- Turns shaft rotation into the 5 mm stroke of a diaphragm pump. It must also carry the crank through compression and offset the rod's weight, since the motor gives only about 0.57 N·m.
- Datum: the rod's mid-plane on the shaft axis.
- Shaft: 13.98 mm, with a flat 6 mm from the axis that starts 9 mm ahead. A chamfered 15 mm shoulder ends 5.5 mm behind.
- Rod bearing 6005: bore 25 mm, 12 mm wide, centred on the datum. Its inner ring is 32 mm across. The rod's eye, 56 mm across, turns flush with the bearing's front.
- The fan's hub bears on this part 23 mm ahead.
- Joined to the rod, it is lowered through a round neck 86 mm wide, centred on the datum. A key then reaches it through the housing floor, 15 mm ahead.
- Loads: 1,910 N from the rod, up to 4.8 N·m.
- 10,000 a year.

Cam and flywheel are one sintered steel part. The levels grow in one direction, from a 25 mm cam to a 30 mm cheek to a 68 mm flywheel, so the powder press can release them. The bore is reamed and the cam ground.

The cam sits 2.5 mm off the axis, for the 5 mm stroke. Its thinnest wall is 12.5 − 7 − 2.5 = 3 mm. The cheek is 1 mm thick and touches only the bearing's inner ring, so the flywheel clears the rod's eye.

The flywheel is 16 mm thick. Its farthest corner is √(34² + 23²) = 41 mm from the neck's centre and passes the 43 mm radius. On the cam's side it is cut flat at 28 mm, which offsets the weight of cam and rod.

An M6 set screw enters opposite the cam and bears on the shaft's flat. It pulls the bore against the shaft on the side that takes the gas load, so the joint does not knock.

The part in OpenSCAD (millimetres):

```openscad
// Eccentric.

$fn = 180;

M6 = [6, 1, 5];
SHAFT_LEAD = 0.5;
ROD_BEARING = [25, 47, 12, 32];
NOSE_D = 14;
THROW = 2.5;
WEIGHT_R = 34;
WEIGHT_FLAT = 28;
WEIGHT_T = 16;
CHEEK_D = 30;
CHEEK_T = 1;
CAM_D = ROD_BEARING[0] + 0.006;
CAM_LEAD = [0.3, 1];
SET_MOUTH = [6.6, 10];
EYE_W = 12;
SET_X = EYE_W / 2 + CHEEK_T + WEIGHT_T / 2;
eps = 0.01;


module weight() {
    linear_extrude(WEIGHT_T)
        offset(r = 3) offset(delta = -3)
            difference() {
                circle(WEIGHT_R);
                translate([-WEIGHT_R - 1, -WEIGHT_FLAT - WEIGHT_R])
                    square([2 * WEIGHT_R + 2, WEIGHT_R]);
            }
}


module cam() {
    cylinder(h = CAM_LEAD[1], r1 = CAM_D / 2 - CAM_LEAD[0], r2 = CAM_D / 2);
    translate([0, 0, CAM_LEAD[1]])
        cylinder(h = EYE_W - CAM_LEAD[1] + eps, d = CAM_D);
}


// About the shaft; the cam lies toward -y, where the flywheel is cut back to balance it and the rod.
module eccentric_blank() {
    translate([0, 0, EYE_W / 2 + CHEEK_T])
        weight();
    translate([0, -THROW, EYE_W / 2])
        cylinder(h = CHEEK_T + eps, d = CHEEK_D);
    translate([0, -THROW, -EYE_W / 2])
        cam();
}


module bore() {
    translate([0, 0, -EYE_W / 2 - 1])
        cylinder(h = EYE_W + CHEEK_T + WEIGHT_T + 2, d = NOSE_D);
    translate([0, 0, -EYE_W / 2 - eps])
        cylinder(h = SHAFT_LEAD + eps, r1 = NOSE_D / 2 + SHAFT_LEAD + eps, r2 = NOSE_D / 2);
}


module set_screw() {
    translate([0, WEIGHT_R + eps, SET_X])
        rotate([90, 0, 0]) {
            cylinder(h = WEIGHT_R + eps, d = M6[0]);
            cylinder(h = SET_MOUTH[1] + eps, d = SET_MOUTH[0]);
        }
}


difference() {
    eccentric_blank();
    bore();
    set_screw();  // opposite the cam, so that it draws the bore onto the side that takes the gas load
}
```
